- Stands at the front end of a slide. It holds the free end of a ball screw and stops the carriage if it overruns.
- Measured from the screw's axis and from the base's front face (x 0, rearward positive).
- Base: two machined seats 27.5 below the axis, 31.5 to 46 out on each side, from x -24 to 15. The floor between them is 2 higher. Fixings may go anywhere in the seats, which are 8 thick.
- Bearing: 10 x 26 x 8, between x -1 and 7; it must slide as the screw warms up.
- Two bumpers, 20 across, seat at x 10, 24 out and 11 up, each held by an M4 screw. Together they push forward with up to 4.2 kN.
- A top cover rests on it 30.5 above the axis, with M4 screws at x 1.5, 25 out.
- The screw, not the base, must decide its sideways place. 1,200 a year.

The 4.2 kN pushes forward, 38.5 mm above the seats, and tries to tip the support over its front edge. So an upright 14 thick stands on feet that run 18 further forward as toes. With M5 screws at toe and heel, the heel pair has a 26 mm lever and carries 162 / (2 × 0.026) = 3.1 kN each.

It is milled from 6061, with soles and bearing bore in one clamping to hold the axis height. The part bridges the raised floor with 0.5 clearance, so it rests on the seats alone.

Two 4 mm dowels in the base take the push. They stand in slots 4.05 wide and 5.5 long across the slide, so the support can shift sideways until the screw centres it, and is then tightened. The 26 bore runs straight through with no shoulder, which lets the bearing slide.

The top is 69 wide and carries the cover's threads.

The model, in CadQuery:

```python
"""Front support.

x is the brief's. Heights count from the base's underside: the screw's axis lies at z 35.5, the seats at z 8.
"""

import math
import cadquery as cq

SCREW_Z = 35.5
PITCH = {3: 0.5, 4: 0.7, 5: 0.8, 6: 1}
CLEARANCE = {3: 3.4, 4: 4.5, 5: 5.5, 6: 6.6}
DRILL_POINT = 140
LEAD_IN = 0.5
DOWEL_D = 4
FLOOR_Z = 10
SEAT_Z = 8
RAIL_Y = 39
RAIL_W = 15
SHOULDER_Y = RAIL_Y - RAIL_W / 2
SUPPORT_X0, SUPPORT_X1, SUPPORT_TOE_X, SUPPORT_HALF = -4, 10, -22, 34.5
SUPPORT_FOOT_HALF, SUPPORT_FOOT_T, SUPPORT_PLAY = 45.5, 10.5, 0.5  # its feet stand on the rail seats and bridge the floor
SUPPORT_SCREW_Y, SUPPORT_SCREW_PITCH = 40, 20  # a screw at toe and heel of each foot
STOP_SLOT = (DOWEL_D + 0.05, DOWEL_D + 1.5)  # dowels in cross slots take the bumpers' force, and leave the support free to centre on the screw
SUPPORT_MID_X, SUPPORT_FOOT_Z = (SUPPORT_TOE_X + SUPPORT_X1) / 2, SEAT_Z + SUPPORT_FOOT_T
FLOAT_D = 26
BUMPER_Z = 46.5
NOSE_BUMPER_Y = 24
RIB_Z = 66
COVER_SCREW_X = 1.5
COVER_SCREW_Y = 25
COVER_THREAD = 8.5
SIDES = (-1, 1)
SUPPORT_DOWELS = [(SUPPORT_MID_X, s * SUPPORT_SCREW_Y) for s in SIDES]
SUPPORT_HOLES = [(x + u * SUPPORT_SCREW_PITCH / 2, y) for x, y in SUPPORT_DOWELS for u in SIDES]
COVER_HOLES = [(COVER_SCREW_X, s * COVER_SCREW_Y) for s in SIDES]
NOSE_BUMPERS = [(s * NOSE_BUMPER_Y, BUMPER_Z) for s in SIDES]


def across(x):
    """The plane across the slide at x; its coordinates are y and z."""
    return cq.Workplane("YZ", origin=(x, 0, 0))


def both_sides(half):
    """A symmetric outline from its +y half, which runs from the bottom to the top."""
    return [*half, *((-y, z) for y, z in reversed(half))]


def pilot_depth(d, depth):
    """How deep a blind thread is drilled."""
    return depth + 3 * PITCH[d]


def blind_thread(d, depth):
    """The room of a blind thread below z = 0, with a drill's point."""
    r, drilled = (d - PITCH[d]) / 2, pilot_depth(d, depth)
    tip = drilled + r / math.tan(math.radians(DRILL_POINT / 2))
    return (
        cq.Workplane("XZ")
        .polyline([(0, 0), (d / 2, 0), (d / 2, -depth), (r, -depth), (r, -drilled), (0, -tip)])
        .close()
        .revolve(360, (0, 0, 0), (0, 1, 0))
    )


thickness, bridge_y, bridge_z = SUPPORT_X1 - SUPPORT_X0, SHOULDER_Y + SUPPORT_PLAY, FLOOR_Z + SUPPORT_PLAY

feet = (
    across(SUPPORT_TOE_X)
    .polyline(both_sides([(bridge_y, bridge_z), (bridge_y, SEAT_Z), (SUPPORT_FOOT_HALF, SEAT_Z), (SUPPORT_FOOT_HALF, SUPPORT_FOOT_Z)]))
    .close()
    .extrude(SUPPORT_X1 - SUPPORT_TOE_X)
)
upright = (
    across(SUPPORT_X0)
    .polyline(both_sides([(SUPPORT_HALF, SUPPORT_FOOT_Z), (SUPPORT_HALF, RIB_Z)]))
    .close()
    .extrude(thickness)
)
support = feet.union(upright)

# a through hole with a lead-in at both ends
support = (
    support.cut(across(SUPPORT_X0).center(0, SCREW_Z).circle(FLOAT_D / 2).extrude(thickness))
    .edges("%CIRCLE")
    .chamfer(LEAD_IN)
)
support = support.cut(across(SUPPORT_X0).pushPoints(NOSE_BUMPERS).circle(4 / 2).extrude(thickness))

cover_thread = blind_thread(4, COVER_THREAD)
for x, y in COVER_HOLES:
    support = support.cut(cover_thread.translate((x, y, RIB_Z)))

seats = cq.Workplane("XY", origin=(0, 0, SEAT_Z))
support = support.cut(seats.pushPoints(SUPPORT_HOLES).circle(CLEARANCE[5] / 2).extrude(SUPPORT_FOOT_T))
support = support.cut(seats.pushPoints(SUPPORT_DOWELS).slot2D(STOP_SLOT[1], STOP_SLOT[0], 90).extrude(SUPPORT_FOOT_T))

result = support
```
